Under the nose of a pocket quadcopter a small camera is tilted by hand from level to 70 degrees down, and this housing carries its optics and pivots. From the tilt axis (x across, -y forward), two fixed cheeks have inner faces at x = ±12.1, and knob shafts of 3.5 mm with 3.0 mm flats come through them to x = ±11.0 and must turn with the housing; a fixed corner at y = -3.8, z = 5.45 is to stop it at both ends. It holds a camera with an 8 x 8 mm body and a 6.8 mm barrel, front at y = -6.7 and back at y = 0.8, put in from behind, and a round window of 7.5 mm whose back rests at y = -7.6 round a 5.6 mm opening; a separate back closes it at y = 4.6, and 300,000 a year are wanted.

The camera enters from behind, so the housing is an open box in ABS, drawn toward its face, 20.6 x 11 mm with 1.1 mm walls. Slides form only the two knob seats.

A flat top about 5.45 mm above the axis gives both stops. The fixed corner lies 35 degrees ahead of the vertical, so the top meets it when level and again after 70 degrees.

Lugs 7 mm high reach x = ±11.9, 0.2 mm short of the cheeks. They run straight back to the rim, so that they draw with the box. Each has a keyed pocket for the knob's flats, with 0.1 mm of play, and a boss behind it for a long 1.4 mm screw. No glue is needed near the pivots.

In front, a 7.6 mm seat takes the window on its ledge. Behind it, a 6.9 mm bore 1.4 mm deep centres the barrel, and four ribs square the 8 mm body. Their tapered ends guide the camera in.

The part in build123d (millimetres):

```python
"""Camera housing."""

import math
from build123d import *

ARM_WALL = 0.9
CAMERA_WALL = 1.1
DRAFT = 1.0
PIN_DRAFT = 0.6
PILOT_D = 1.1
BOSS_D = 2.9
LEAD_IN = 0.35
CAMERA_WIDTH, CAMERA_HEIGHT, CAMERA_FACE, CAMERA_RIM, CAMERA_CORNER, CAMERA_BEVEL = 20.6, 11, -9, 4.6, 1.8, 1.0
LUG_D = 7
LUG_X = 11.9
KNOB_PIN_D = 3.5
KNOB_FLATS = 3.0
KNOB_PIN_END = 11.0
KNOB_BOSS_X = 8.2
WINDOW_D = 7.6
BEZEL = 0.5
APERTURE_D = 5.6
SENSOR_SIZE, SENSOR_FRONT, SENSOR_BACK, BARREL_D, BARREL_SEAT, SENSOR_RIB_X = 8, -6.7, 0.8, 6.8, 1.4, 3
CAMERA_FRONT = 1.4


def tan(degrees):
    return math.tan(math.radians(degrees))


def both_sides(half):
    """A closed counter-clockwise outline from its right half."""
    return [*half, *[(-x, y) for x, y in reversed(half)]]


def inset(points, by):
    """A counter-clockwise outline with each edge moved inward by its own amount."""
    lines = []
    for (ax, ay), (bx, by_), amount in zip(points, [*points[1:], points[0]], by):
        length = math.hypot(bx - ax, by_ - ay)
        nx, ny = (ay - by_) / length, (bx - ax) / length
        lines.append((nx, ny, nx * ax + ny * ay + amount))
    return [((c * e - b * f) / (a * e - b * d), (a * f - c * d) / (a * e - b * d)) for (a, b, c), (d, e, f) in zip([lines[-1], *lines], lines)]


def drafted(points, z, bottom, top, lean=DRAFT, wall=0.0):
    """A prism with this outline at height z, whose sides lean inward as they rise and stand in by wall."""
    leans = lean if isinstance(lean, list) else [lean] * len(points)
    with BuildPart() as prism:
        for level in (bottom, top):
            with BuildSketch(Plane.XY.offset(level)):
                Polygon(*inset(points, [wall * math.hypot(1, tan(a)) + (level - z) * tan(a) for a in leans]), align=None)
        loft(ruled=True)
    return prism.part


def rectangle(x0, x1, y0, y1):
    return [(x0, y0), (x1, y0), (x1, y1), (x0, y1)]


def slab(x0, x1, y0, y1, z0, z1):
    with BuildPart() as block:
        with Locations(((x0 + x1) / 2, (y0 + y1) / 2, (z0 + z1) / 2)):
            Box(abs(x1 - x0), abs(y1 - y0), abs(z1 - z0))
    return block.part


def rib(x0, x1, y0, y1, root, tip):
    """A drafted rib that has these sizes at its tip."""
    return drafted(rectangle(x0, x1, y0, y1), tip, min(root, tip), max(root, tip), math.copysign(PIN_DRAFT, tip - root))


def turned(profile):
    """A body of revolution about z from its (radius, height) corners; a third number rounds the corner."""
    with BuildPart() as body:
        with BuildSketch(Plane.XZ) as section:
            Polygon(*[corner[:2] for corner in profile], align=None)
            for r, z, size in (corner for corner in profile if len(corner) == 3):
                fillet(section.vertices().sort_by_distance((r, z, 0))[0], size)
        revolve(axis=Axis.Z)
    return body.part


def peg(d, root, tip, draft=PIN_DRAFT):
    """A boss, or the core pin of a hole: d across at its tip and wider toward its root."""
    return turned([(0, root), (d / 2 + abs(tip - root) * tan(draft), root), (d / 2, tip), (0, tip)])


def funnel(d, mouth, way):
    """The lead-in of a bore that opens at this height, upward (1) or downward (-1)."""
    return turned([(0, mouth + way * 0.1), (d / 2 + LEAD_IN + 0.1, mouth + way * 0.1), (d / 2 - 0.1, mouth - way * (LEAD_IN + 0.1)), (0, mouth - way * (LEAD_IN + 0.1))])


def across(plane, points, start, end):
    """An outline on the plane, drawn out along its normal."""
    with BuildPart() as prism:
        with BuildSketch(plane.offset(start)):
            Polygon(*points, align=None)
        extrude(amount=end - start, dir=plane.z_dir)
    return prism.part


def pair(shape):
    return [shape, shape.mirror(Plane.YZ)]


def two_flats(across_flats, start, end):
    """What lies outside two flats along z that face +y and -y."""
    return [slab(-5, 5, side * across_flats / 2, side * 5, start, end) for side in (-1, 1)]


def camera_section(y, by):
    with BuildSketch(Plane.XZ.offset(-y)) as section:
        shrink = by + (CAMERA_RIM - y) * tan(PIN_DRAFT)
        RectangleRounded(CAMERA_WIDTH - 2 * shrink, CAMERA_HEIGHT - 2 * shrink, max(CAMERA_CORNER - by, 0.5))
    return section.sketch


def camera_room(wall):
    with BuildPart() as room:
        loft([camera_section(CAMERA_FACE + CAMERA_FRONT - CAMERA_WALL + wall, wall), camera_section(CAMERA_RIM + 1, wall)])
    return room.part


def knob_pocket():
    """The right knob's keyed seat in the lug, and the pilot for its screw."""
    with BuildPart() as pocket:
        add(peg(KNOB_PIN_D + 0.1, 40, KNOB_PIN_END, 0))
        add(two_flats(KNOB_FLATS + 0.1, KNOB_PIN_END, 40), mode=Mode.SUBTRACT)
        add(peg(PILOT_D, KNOB_PIN_END + 1, KNOB_BOSS_X - 0.5, 0))
    return Rot(0, 90, 0) * pocket.part


with BuildPart() as housing:
    with BuildSketch(Plane.XZ.offset(-CAMERA_FACE)) as face:
        RectangleRounded(CAMERA_WIDTH - 2 * CAMERA_BEVEL - 0.4, CAMERA_HEIGHT - 0.8, CAMERA_CORNER - 0.6)
    loft([face.sketch, camera_section(CAMERA_FACE + CAMERA_BEVEL, 0), camera_section(CAMERA_RIM, 0)], ruled=True)
    with BuildSketch(Plane.YZ) as lug:
        Circle(LUG_D / 2)
        Polygon((-0.1, -LUG_D / 2 + 0.01), (CAMERA_RIM, -LUG_D / 2 - 0.1), (CAMERA_RIM, LUG_D / 2 + 0.1), (-0.1, LUG_D / 2 - 0.01), align=None)
    lugs = extrude(lug.sketch, amount=LUG_X + 1, both=True, mode=Mode.PRIVATE)
    add(lugs & across(Plane.XY, both_sides([(LUG_X - 0.1, -5), (LUG_X + 0.02, CAMERA_RIM + 1)]), -6, 6))
    add(camera_room(CAMERA_WALL), mode=Mode.SUBTRACT)
    # a seat for the lens barrel, four ribs that square the sensor, and a boss for each knob's screw
    wall, inner = CAMERA_FACE + CAMERA_FRONT - 0.2, CAMERA_HEIGHT / 2 - CAMERA_WALL
    with Locations(Plane.XZ):
        add(rib(-inner, inner, -inner - 0.2, inner + 0.2, -wall, -SENSOR_FRONT - BARREL_SEAT))
        add(pair(rib(KNOB_BOSS_X, CAMERA_WIDTH / 2 - 0.6, -BOSS_D / 2, BOSS_D / 2, -wall, -BOSS_D / 2)))
    guide = [(wall, inner + 0.3), (wall, SENSOR_SIZE / 2 - 0.03), (SENSOR_BACK - 0.5, SENSOR_SIZE / 2 + 0.05), (SENSOR_BACK + 1.5, inner + 0.3)]
    for side in (-1, 1):
        add(pair(across(Plane.YZ, [(y, side * z) for y, z in guide], SENSOR_RIB_X - ARM_WALL / 2, SENSOR_RIB_X + ARM_WALL / 2)))
    with Locations(Plane((0, 0, 0), z_dir=(0, 1, 0))):
        ledge, seat = CAMERA_FACE + CAMERA_FRONT, (BARREL_D + 0.1) / 2
        add(turned([(0, CAMERA_FACE), (WINDOW_D / 2 + BEZEL, CAMERA_FACE), (WINDOW_D / 2, CAMERA_FACE + BEZEL), (WINDOW_D / 2, ledge), (APERTURE_D / 2, ledge),
                    (APERTURE_D / 2, SENSOR_FRONT), (seat, SENSOR_FRONT), (seat, SENSOR_FRONT + BARREL_SEAT), (0, SENSOR_FRONT + BARREL_SEAT)]), mode=Mode.SUBTRACT)
        add(funnel(2 * seat, SENSOR_FRONT + BARREL_SEAT, 1), mode=Mode.SUBTRACT)
    add(pair(knob_pocket()), mode=Mode.SUBTRACT)

result = housing.part
```
